Last gear in the wheel drive of a small floor robot. It turns the wheel's shaft.

- Driven by a nylon pinion: 14 teeth, module 0.7, 20°, profile shift +0.3, at 15.4 mm centres. The reduction is 2.14:1.
- Sits on a steel shaft with a knurled seat 4.4 mm across, next to a collar 6.4 mm across. The collar's face is the datum.
- Room along the shaft: from 0.4 below the collar's face, where another gear passes, to 5.2 above it, where the lid begins.
- Torque 0.12 N·m running and 0.4 N·m for moments, in both directions.
- Greased once, for life. Quiet running matters.
- 400,000 a year, two in each robot.

Centres and ratio settle the teeth: 2 × 15.4 / 0.7 − 14 = 30, with a shift of −0.3 to match the pinion. Acetal runs well against nylon and moulds to size without cutting, which suits 400,000 a year.

The gear is 4.9 wide and leaves 0.3 to the lid. At 0.4 N·m the tooth force is 0.4 / 0.0105 = 38 N. The −0.3 shift leaves a tooth 1.09 thick at the root, and a force at its tip bends it over a lever of 1.4: 6 × 38 × 1.4 / (4.9 × 1.09²) = 55 MPa, about 85% of the 65 that acetal yields at. That leaves no room for a notch, which a sharp root corner would be, so the corners have a radius of 0.2; the pinion's tips stay 0.21 off the root and so clear it. The radius still raises the stress by about half, but near the tip two teeth share the force. One tooth bears it alone over a lever of 1.0 at most: 39 MPa, or 59 at the radius.

The 4.34 bore is pressed over the knurl until the gear stops on the collar; a 0.4 chamfer leads it on. A ring groove 2.5 deep in the outer face leaves a web of 2.4, a hub wall of 2.6 and about 2 under the teeth. With walls so alike the gear shrinks evenly and stays round. All teeth lie in one mould half, so no parting line crosses them, and the gate is on the hub's end face.

The model, in build123d:

```python
"""Output gear."""

import math
from build123d import *

DRAFT = 0.6  # degrees, where a call gives no other
PILOT = 1.75
COARSE = 0.7
SHIFT = 0.3
BACKLASH = 0.08
OUTPUT = 30
STAIR = 3.1
LEAD_IN = 0.4
ROOT_R = 0.2  # in the corners between the teeth; the pinion's tips pass 0.21 from the root
CASE_TOP = 17.5
FIRST_GEAR = 2.6
KNURL_D, KNURL_FIT = 4.4, 0.06  # the shaft's knurled seat, and how much smaller the bore is


def discs(d, *centres):
    with BuildSketch() as outline:
        with Locations(*[c[:2] for c in centres or [(0, 0)]]):
            Circle(d / 2)
    return outline.sketch


def ring(inner, outer, *centres):
    return discs(2 * outer, *centres) - discs(2 * inner, *centres)


def polar(r, angle, centre=(0, 0)):
    return centre[0] + r * math.cos(math.radians(angle)), centre[1] + r * math.sin(math.radians(angle))


def prism(outline, z0, z1, draft=DRAFT, plane=Plane.XY):
    """The outline at z0, drawn to z1 and narrowing on the way."""
    solids = []
    for face in outline.faces():
        solid = Solid.extrude(face.moved(Pos(0, 0, z0)), (0, 0, z1 - z0))
        if draft:
            walls = [f for f in solid.faces() if abs(f.normal_at().Z) < 0.5]
            solid = solid.draft(walls, Plane((0, 0, z0), z_dir=(0, 0, z1 - z0)), draft)
        solids.append(solid.moved(plane.location))
    return Part(solids)


def pocket(outline, z0, z1, draft=DRAFT, plane=Plane.XY):
    add(prism(outline, z0, z1, draft, plane), mode=Mode.SUBTRACT)


def holes(centres, z0, z1, d=PILOT):
    return prism(discs(d, *centres), z0, z1, 0)


def lead_ins(centres, mouth, way, d, depth=LEAD_IN):
    """Chamfers on holes that run from their mouth up (1) or down (-1)."""
    return prism(discs(d + 2 * depth, *centres), mouth, mouth + way * (depth + 0.1), 45)


def cut(*tools):
    add(list(tools), mode=Mode.SUBTRACT)


def teeth(module, count, shift):
    """An involute outline; pinions (shift > 0) have a tooth on x, wheels a gap."""
    pressure, r = math.radians(20), module * count / 2
    base, tip, root = r * math.cos(pressure), r + module * (0.95 + shift), r - module * (1.25 - shift)
    involute = lambda a: math.tan(a) - a
    half = lambda at: math.degrees((math.pi / 2 + 2 * shift * math.tan(pressure)) / count - BACKLASH / (4 * r)
                                   + involute(pressure) - involute(math.acos(min(base / at, 1))))
    start = max(base, root)
    flank = (start, (start + tip) / 2, tip)
    edges = []
    for middle in ((k + 0.5 * (shift < 0)) * 360 / count for k in range(count)):
        for side in (-1, 1):
            edges.append(Edge.make_three_point_arc(*[polar(at, middle + side * half(at)) for at in flank]))
            if root < base:
                edges.append(Edge.make_line(polar(root, middle + side * half(root)), polar(base, middle + side * half(base))))
        edges.append(Edge.make_line(polar(tip, middle - half(tip)), polar(tip, middle + half(tip))))
        edges.append(Edge.make_line(polar(root, middle + half(root)), polar(root, middle + 360 / count - half(root))))
    with BuildSketch() as outline:
        add(Face(Wire.combine(edges)[0]))
    return outline.sketch


THIRD_Z = FIRST_GEAR + 2 * STAIR
OUTPUT_Z = (THIRD_Z + STAIR + 0.4, CASE_TOP - 0.3)

width = OUTPUT_Z[1] - OUTPUT_Z[0]
with BuildPart() as gear:
    extrude(teeth(COARSE, OUTPUT, -SHIFT), width)
    # only the root corners lie more than a module inside the pitch circle
    fillet(gear.edges().filter_by(Axis.Z).filter_by(lambda e: math.hypot(e.center().X, e.center().Y) < COARSE * (OUTPUT / 2 - 1)), ROOT_R)
    pocket(ring(4.8, 7.4), width, width - 2.5, 3)
    cut(holes([(0, 0)], 0, width, KNURL_D - KNURL_FIT), lead_ins([(0, 0)], 0, 1, KNURL_D - KNURL_FIT))

result = gear.part
```
